Cooling water for a laser enters and leaves through this end piece of an optical bench, at 2 bar, by two M20x1 hose unions at (46, 92) and (46, 34), measured from the middle of the bench's underside with x to the right seen from the front and z up. It is fixed to the end of a 144 mm wide aluminium bench that has M4 threads at x ±67, z 6 and 34, and on its inner face it holds a small safety switch by two M4 screws at x -58 and -26, z 97. A sheet hood, 144 mm wide and 115 mm high inside with 2 mm bends, drops over it and must come off and on easily in service; we make 100 machines a year.

Hoses get pulled, and the unions need real thread to hold on to. A 12 mm plate of 6061 gives M20x1 twelve turns, so the unions screw straight in without nuts behind. The same thickness takes the switch's M4 threads.

The plate is milled, with all holes square to its faces. Four plain 4.5 mm holes take the screws into the bench. Only the unions seat on the outside, clear of these screws, so the heads may stand proud.

The hood settles the outline. At the foot the plate is as wide as the bench, 144 mm, and it tapers to 143 mm at the top. That half millimetre a side lets a painted hood start easily and close up on its way down. The upper corners have 3 mm chamfers, which stay clear of the hood's 2 mm bends, and the height of 115 mm supports its top.

The model, in CadQuery:

```python
"""Bench rear."""

import cadquery as cq


def pair(half, middle=0):
    return [middle - half, middle + half]


CLEAR = {3: 3.4, 4: 4.5, 5: 5.5, 6: 6.6, 8: 9, 10: 11}
EAR = 12
BENCH_W = 144
BENCH_FLOOR = 12
RIB_T = 10
RIB_H = 40
BENCH_END_T = 12
HOOD_H = 115
HOOD_ROOM = 0.5  # the end plates narrow by this on each side toward the hood's bends
BENCH_END_SCREWS = [(x, z) for x in pair((BENCH_W - RIB_T) / 2) for z in (BENCH_FLOOR / 2, RIB_H - 6)]
WATER_PORTS = [(46, 92), (46, 34)]
HOOD_SWITCH = (20, 30, 16)
HOOD_SWITCH_AT = (-42, HOOD_H - HOOD_SWITCH[1] / 2 - 3)  # on the rear end plate


def ear_holes(size, at):
    return [(x, at[1]) for x in pair((size[0] + EAR) / 2, at[0])]


def bench_end():
    foot, top = BENCH_W / 2, BENCH_W / 2 - HOOD_ROOM
    return (
        cq.Workplane("XZ")
        .polyline([(-foot, 0), (foot, 0), (top, HOOD_H), (-top, HOOD_H)])
        .close()
        .extrude(-BENCH_END_T)
        .edges("|Y")
        .edges(">Z")
        .chamfer(3)
        .pushPoints(BENCH_END_SCREWS)
        .hole(CLEAR[4], BENCH_END_T)
    )


plate = (
    bench_end()
    .pushPoints(WATER_PORTS)
    .hole(20, BENCH_END_T)  # M20x1
    .pushPoints(ear_holes(HOOD_SWITCH, HOOD_SWITCH_AT))
    .hole(4, BENCH_END_T)
)

result = plate
```
